- Turns between two fixed channel walls in a cherry stoner, draws cherries in and strips the flesh off their stones.
- All axial sizes are from its middle plane.
- Bearings: grey iron, 12 mm bore, from 22.5 to 34.5 on both sides; thrust faces at 22.5, 20 mm across.
- Housing: slot of radius 53, walls at 5.5; flesh leaves through a slit with its wall at 6.5, which must hold back 6 mm stones.
- Channel: wall at about 14.5 where narrowest, but a fixed tearing rib on each wall comes to 12.5; 10 mm stones must pass. Cherries up to 25 mm.
- Crank: on one side only, hub bored 10 H7, 12 long, inner face at 36; pressed on, and turned both ways.
- Jam: 7.5 N m, with 150 N acting at 78 on the crank's side.
- Juice must be kept from the bearings. Rinsed after use. 20,000 a year.

A jam bends and twists the shaft, so disc and trunnions are one ductile-iron sand casting, parted in the web. The journals, shoulders, grooves and seat are then turned.

The 4 mm web leaves a 4.5 mm slit, too narrow for a 6 mm stone. At 100 mm diameter the working band from ring to rib ends is 45.5 − 16.5 = 29 mm, room for a 25 mm cherry. Each face has nine curved ribs, 3 mm wide and 1.4 mm high, with sloping sides that leave the sand. Under a tearing rib's edge a 10 mm stone has 12.5 − 2 = 10.5 mm to the web, but only 12.5 − 3.4 = 9.1 mm over a disc rib, so there it must lie between the disc's ribs.

Journals are 11.9 mm, and the shoulders at 22.35 mm leave 0.15 mm of float a side. A 2 mm groove in each hub makes juice drip off before the bearing.

The crank's seat is 10.04 mm, a press fit, and is given a straight knurl to take torque both ways: DIN 82 RAA, 0.5 mm pitch, 10.12 mm over the crests within 0.02. The model shows the seat smooth. Its root sees 63 MPa in bending and 38 MPa in torsion, well under the iron's 310 MPa yield.

The model, in CadQuery:

```python
"""Disc. The ribbed disc with its two trunnions, along z."""

from math import cos, radians, sin, tan
import cadquery as cq

DRAFT = 2
SLOT_HALF = 5.5
BEARING_END = 34.5
BORE = 12
THRUST_AT = 22.5
DISC_D, RIBS, RIB_WIDTH, RIB_PHASE = 100, 9, 3, 39
WEB, RIB_HEIGHT, RING_HEIGHT = 4, 1.4, 1.5
RIB_ARC = [(15, 0), (31, 19), (44, 41)]  # radius, angle
RING_R, SHORT_RIB_FROM = 15, 0.22  # one rib starts clear of the ring
HUB_D, JOURNAL, SHOULDER_AT = 16, BORE - 0.1, THRUST_AT - 0.15
DRIP_AT, DRIP_D, DRIP_WIDTH = 19, 13.5, 2  # a groove before each shoulder sheds juice short of the bearing
SEAT_D, SEAT_TIGHT, SEAT_LEAD = 10, 0.04, 0.4  # the crank's hub is reamed H7, and its seat turned so much larger
CRANK_AT = 36
CRANK_HUB = 12
LEAN = tan(radians(DRAFT))


def flank(foot, crest, high, full):
    """The points of a curve that leaves the parting plane with draft and arrives level on the crest."""
    lean = full * high * LEAN * (1 if crest > foot else -1)
    return (foot, 0), (foot + lean, full * high), (crest + (foot - crest) * full, high), (crest, high)


def polar(radius, angle):
    return cq.Vector(radius * cos(radians(angle)), radius * sin(radians(angle)), 0)


def rib_outline(sketch, arc, start):
    """Draw a round-ended slot along the arc, from the given fraction of its length."""
    half = RIB_WIDTH / 2

    def beside(t, along, across):
        point, tangent = arc.positionAt(t), arc.tangentAt(t)
        return (point.x + half * (along * tangent.x + across * tangent.y),
                point.y + half * (along * tangent.y - across * tangent.x))

    middle = (start + 1) / 2
    return (
        sketch.moveTo(*beside(start, 0, 1))
        .threePointArc(beside(middle, 0, 1), beside(1, 0, 1))
        .threePointArc(beside(1, 1, 0), beside(1, 0, -1))
        .threePointArc(beside(middle, 0, -1), beside(start, 0, -1))
        .threePointArc(beside(start, -1, 0), beside(start, 0, 1))
        .close()
    )


def ribbed_wheel():
    """The disc between its shoulders."""
    wheel = (
        cq.Workplane("XZ")
        .polyline([(0, 0), (0, SHOULDER_AT), (HUB_D / 2, SHOULDER_AT), (HUB_D / 2 + 1, SLOT_HALF), (RING_R - 2.5, WEB / 2),
                   (RING_R - 1.5, WEB / 2), (RING_R - 0.9, WEB / 2 + RING_HEIGHT), (RING_R + 0.9, WEB / 2 + RING_HEIGHT),
                   (RING_R + 1.5, WEB / 2), (DISC_D / 2 - 1.5, WEB / 2)])
        .bezier(flank(DISC_D / 2, DISC_D / 2 - 1.5, WEB / 2, 0.6)[::-1])
        .close()
        .revolve(360, (0, 0, 0), (0, 1, 0))
    )
    ribs = cq.Workplane("XY", origin=(0, 0, WEB / 2))
    for k in range(RIBS):
        arc = cq.Edge.makeThreePointArc(*(polar(r, a + RIB_PHASE + k * 360 / RIBS) for r, a in RIB_ARC))
        ribs = rib_outline(ribs, arc, 0 if k else SHORT_RIB_FROM)
    ribs = ribs.extrude(RIB_HEIGHT, taper=25)
    return wheel.union(ribs).mirror("XY", union=True)


trunnions = (
    cq.Workplane("XY", origin=(0, 0, -BEARING_END))
    .circle(JOURNAL / 2)
    .extrude(BEARING_END + CRANK_AT)
    .union(
        cq.Workplane("XY", origin=(0, 0, CRANK_AT))
        .circle((SEAT_D + SEAT_TIGHT) / 2)
        .extrude(CRANK_HUB)
    )
    .faces("<Z or >Z")
    .edges()
    .chamfer(SEAT_LEAD)
)

drips = (
    cq.Workplane("XZ")
    .pushPoints([(DRIP_D / 2 + HUB_D / 2, -DRIP_AT), (DRIP_D / 2 + HUB_D / 2, DRIP_AT)])
    .rect(HUB_D, DRIP_WIDTH)
    .revolve(360, (0, 0, 0), (0, 1, 0))
)

result = trunnions.union(ribbed_wheel()).cut(drips)
```
